60,000 a year are needed, two for each mirror monitor.

- Job: the ball of a friction joint that lets the driver aim the mirror.
- Datum: ball centre; the stem's inside is +Z; mm.
- Ball: 15 diameter, running between a plastic cup above and a steel tube swaged round it below. The tube's mouth edge lies on the ball, 46 degrees off the tube's axis. The stud must swing at least 20 degrees before it touches.
- Holder: a zinc casting with a reamed hole, 6 diameter and at least 9 deep, whose mouth lies at Z -14. A recess 7.8 across surrounds it.
- Assembly: the ball is already shut in the tube when the holder is pressed on; the tube ends at Z -6.7.
- Load: 100 N across, making 11.6 N m at the holder.
- Greased; -20 to 80 C.

The neck is squeezed between two demands. A swing of 20 degrees leaves it 26 degrees of the mouth, or 6.6 mm of diameter, while the moment wants it thick. At 6.1 mm it swings 22 degrees and carries 11.6 N m / 22.3 mm³ = 520 MPa. That calls for 23MnB4 bolt steel hardened to class 10.9, which yields above 900 MPa.

Cold heading suits this shape and number: it forms ball and shank from wire. The neck is then turned and the stud hardened and blackened.

The press cannot push on the enclosed ball, so a collar, 7.5 mm across and 1.5 mm thick, gives a fork something to push on. It also stops the stud at the right depth. Nearly 6 mm remain between it and the tube for the fork.

The 9 mm tail is knurled to 6.1 mm over its crests and bites into the 6 mm hole; a 0.4 mm chamfer starts it. The ball's far end has a small flat.

CAD program (CadQuery, mm):

```python
"""Ball stud. The ball's centre is the origin; the knurled tail points to -Z. The press bears on the collar, which also sets the depth."""

import cadquery as cq

NECK_D = 6
NECK_L = 14
COLLAR_D = 7.5
COLLAR_L = 1.5
BALL_D, STUD_DEPTH, STUD_FIT = 15, 9, 0.1  # the fit is over the knurl's crests
STUD_L = NECK_L + STUD_DEPTH

ball = cq.Workplane("XY").sphere(BALL_D / 2).cut(
    cq.Workplane("XY").workplane(offset=BALL_D / 2 - 0.5).rect(2 * BALL_D, 2 * BALL_D).extrude(BALL_D)
)
stud = cq.Workplane("XY").circle((NECK_D + STUD_FIT) / 2).extrude(-STUD_L).faces("<Z").edges().chamfer(0.4)
collar = cq.Workplane("XY").workplane(offset=-NECK_L).circle(COLLAR_D / 2).extrude(COLLAR_L)

result = ball.union(stud).union(collar)
```
